This part joins a quadcopter's hub to one motor, and the motor's three leads run through it. Distances are from the hub's centre, along the arm.

At the hub it lies in a half-round bed 14.1 mm wide, from 24.5 to 75.5 mm. A peg of 3.96 mm stands up in the bed at 30 mm and must fix it both lengthwise and against turning. A rubber strip in the bed, from 34 to 60 mm, presses its crown against a flat plate with about 270 N.

At the outer end a two-part clamp for 14 mm grips it from 247 to 265 mm. Two 2 mm pins enter from either side at 252 mm, 1 mm above the axis, and keep the motor upright; they end at the bore.

The motor lifts with 12 N at 292.5 mm. The tip should rise less than 1 mm. Weight counts. Outdoor use, 8,000 a year.

Bed and clamp set the outside at 14 mm, so the wall is the real choice. With 1 mm in 6061-T6, lift gives 12 × 217 / 124 mm³ = 21 MPa where the tube leaves its bed, far below the 276 MPa yield, and the tip rises 0.7 mm. A 1.5 mm wall would add 12 g to each arm for stiffness that nobody needs.

Drawn tube is sawn to 240 mm, from 25 to 265 mm, so that it fills the clamp. A 4 mm hole, 5 mm from the inner end, goes through the lower wall only and fits the peg closely. A 2 mm cross hole takes the pins. Both are drilled in one jig, because the angle between them decides whether the motor stands upright.

The inner edges of both mouths are chamfered by 0.4 mm, so that they don't cut the leads. Anodising protects the tube outdoors.

The model, in CadQuery:

```python
"""Arm tube, along X from its inner end, which lies 25 mm from the hub's centre. Z points up from the tube's axis."""

import cadquery as cq

PIN_D = 2
LEAD_IN = 0.4
SPAN = 585
MOTOR_R = SPAN / 2
ARM_D = 14
ARM_WALL = 1
ARM_L = 240
ARM_ROOT = 25
MOUNT_PIN_X, MOUNT_PIN_Z = -40.5, 1
SEAT_PEG_X = 30
SEAT_PEG_D = 4

tube = (
    cq.Workplane("YZ")
    .circle(ARM_D / 2)
    .circle(ARM_D / 2 - ARM_WALL)
    .extrude(ARM_L)
    .faces("<X or >X")
    .edges(cq.selectors.RadiusNthSelector(0))
    .chamfer(LEAD_IN)  # both mouths stay open for the motor leads
)

seat_peg_hole = (
    cq.Workplane("XY", origin=(SEAT_PEG_X - ARM_ROOT, 0, 0))
    .circle(SEAT_PEG_D / 2)
    .extrude(-ARM_D)
)
mount_pin_hole = (
    cq.Workplane("XZ", origin=(MOTOR_R + MOUNT_PIN_X - ARM_ROOT, 0, MOUNT_PIN_Z))
    .circle(PIN_D / 2)
    .extrude(ARM_D / 2 + 1, both=True)
)

result = tube.cut(seat_peg_hole).cut(mount_pin_hole)
```
